A coil tong's leg is a welded box, 1,965 high. This part is the box's inner wall, which looks at the coil. Heights are from the top of the foot's tread.

- Side plates: 50 thick and 285 deep, standing 230 apart.
- Below, the wall stands on the tread; above, a shelf begins at 1,485.
- A back plate, 50 thick, starts 165 behind the wall's front.
- The coil hangs on the foot with 196 kN, as far as 190 in front of the wall.
- A sensor head, M18 × 1 and 48 long with a 22 head, looks at the coil at a height of 270. The coil may touch the wall and mustn't touch the sensor. Its lead runs inside the box.
- Coils may be at 600 °C.
- 40 a year.

The outline follows from the box: 230 × 1,485. What is left to choose is the thickness. The coil's pull bends the leg's foot outward and puts this wall in tension, but with the sides and back plate the stress is only about 22 N/mm². Strength alone would allow a much thinner plate.

I take 80, because the wall is what a badly placed coil hits, and because the sensor can then sit wholly inside the metal. Its head lies 2 below the surface in a countersink, and the barrel ends 50 deep, so 30 of hole protects the lead where it leaves.

The plate is S355, flame cut, which suits this thickness and forty pieces a year, and it welds soundly to the sides if both are first heated to 120 °C; welded cold, plates this thick may crack. One hole is drilled and tapped from the front.

The part in CadQuery (millimetres):

```python
"""Leg face, the inner wall, lying on its front.

Its height runs along y from the top of the tread, and z runs from the coil's side into the leg.
TREAD_Z, SHELF_Z and COIL_SENSOR_Z count from the leg's bottom, 180 below the top of the tread.
"""

import cadquery as cq

LEG_W = 330
LEG_T = 50
LEG_GAP = LEG_W - 2 * LEG_T
TREAD_Z = 180
SHELF_Z = 1665
FACE_T = 80
SENSOR_D, SENSOR_PITCH, SENSOR_L, SENSOR_SUNK, SENSOR_HEAD_D = 18, 1, 48, 2, 22  # M18 x 1 barrels to IEC 60947-5-2
COIL_SENSOR_Z = 450

COIL_SENSOR_AT = (0, COIL_SENSOR_Z - TREAD_Z, 0)

face = (
    cq.Workplane("XY")
    .box(LEG_GAP, SHELF_Z - TREAD_Z, FACE_T, centered=(True, False, False))
    .faces("<Z")
    .workplane(origin=COIL_SENSOR_AT)
    .hole(SENSOR_D - SENSOR_PITCH)
    .faces("<Z")
    .workplane(origin=COIL_SENSOR_AT)
    .cskHole(SENSOR_D, SENSOR_HEAD_D + 2 * SENSOR_SUNK, 90, depth=SENSOR_L + 2 * SENSOR_SUNK)
)

result = face
```
